Each pole of a 250 A breaker ends in a terminal on the load side; we need 300,000 a year. It takes the current from a heater strip to the customer's lug, at 250 A continuous, in a case that is already warm.

Measure from the axis of the lug's M8 screw, inward positive:
- The M8 screw passes through into a nut below. Lugs have an 8.4 mm hole, bars are up to 25 mm wide.
- An M4 screw from below holds the terminal down, at 14 mm.
- Two M3 screws for control wires, at -7.5 mm and 7 mm either side.
- The heater, 18 mm wide, is brazed on top. It lies flat from 16 to 23.5 mm, then bends down.
- The case lets it through an opening 18.8 mm wide, from 11.5 mm inward. The bay outside is 25.5 mm wide; the case ends at -10.5 mm.

Copper, because anything less conductive would add heat beside the heater. The opening allows 18 mm of width. At 4 mm thick that gives 72 mm² and 250 / 72 = 3.5 A/mm²; beside the M4 hole, 56 mm² and 4.5, over a very short length.

Four millimetres also gives the M4 and M3 screws enough thread to be tapped straight into the copper, so no extra nuts are needed. The M8 hole is plain, 8.5 mm.

Outside the opening the piece widens to a pad of 22 mm, for more face under the lug, and it runs out to the end of the case. Inward it stops at 22.5 mm. The heater then laps it by 6.5 mm, or 117 mm² of brazed joint, and its bend stays free.

It is a flat blank, which suits a die at this volume. Silver plating keeps the bolted face from oxidising.

CAD program (FreeCAD, mm):

```python
"""Load terminal, flat about z = 0.

y runs outward from the middle of the breaker: the M8 screw's axis is at y = 72, and inward is toward smaller y.
LOAD_SCREW_Y and LOAD_END are places in the breaker, where the load side is negative; their signs are turned for this piece.
"""

import FreeCAD as App
import Part
from FreeCAD import Vector

TERMINAL_Y = 72
PAD_W = 22
PAD_Y = (63.5, 82.5)
STRAP_T = 4
PAD_TAPS = [(-7, 79.5), (7, 79.5)]  # M3, for control wires
STRAP_W = 18
LOAD_SCREW_Y = -58
LOAD_END = -49.5
CORNER_R = 2


def strap_outline(end):
    """A terminal pad and its strap, which runs inward to y = end."""
    half = [(STRAP_W / 2, end), (STRAP_W / 2, PAD_Y[0] - 1), (PAD_W / 2, PAD_Y[0] + 1), (PAD_W / 2, PAD_Y[1])]
    return half + [(-x, y) for x, y in half[::-1]]


def pad_holes(screw_y):
    return [((0, TERMINAL_Y), 8.5), ((0, screw_y), 4), *[(at, 3) for at in PAD_TAPS]]


corners = strap_outline(-LOAD_END)
thickness = STRAP_T
holes = pad_holes(-LOAD_SCREW_Y)

points = [Vector(x, y, -thickness / 2) for x, y in corners]
piece = Part.Face(Part.makePolygon(points + points[:1])).extrude(Vector(0, 0, thickness))

upright = [e for e in piece.Edges if e.BoundBox.ZLength > thickness / 2]
piece = piece.makeFillet(CORNER_R, upright)

for (x, y), d in holes:
    piece = piece.cut(Part.makeCylinder(d / 2, thickness + 2, Vector(x, y, -thickness / 2 - 1)))

result = piece
Part.show(result)
```
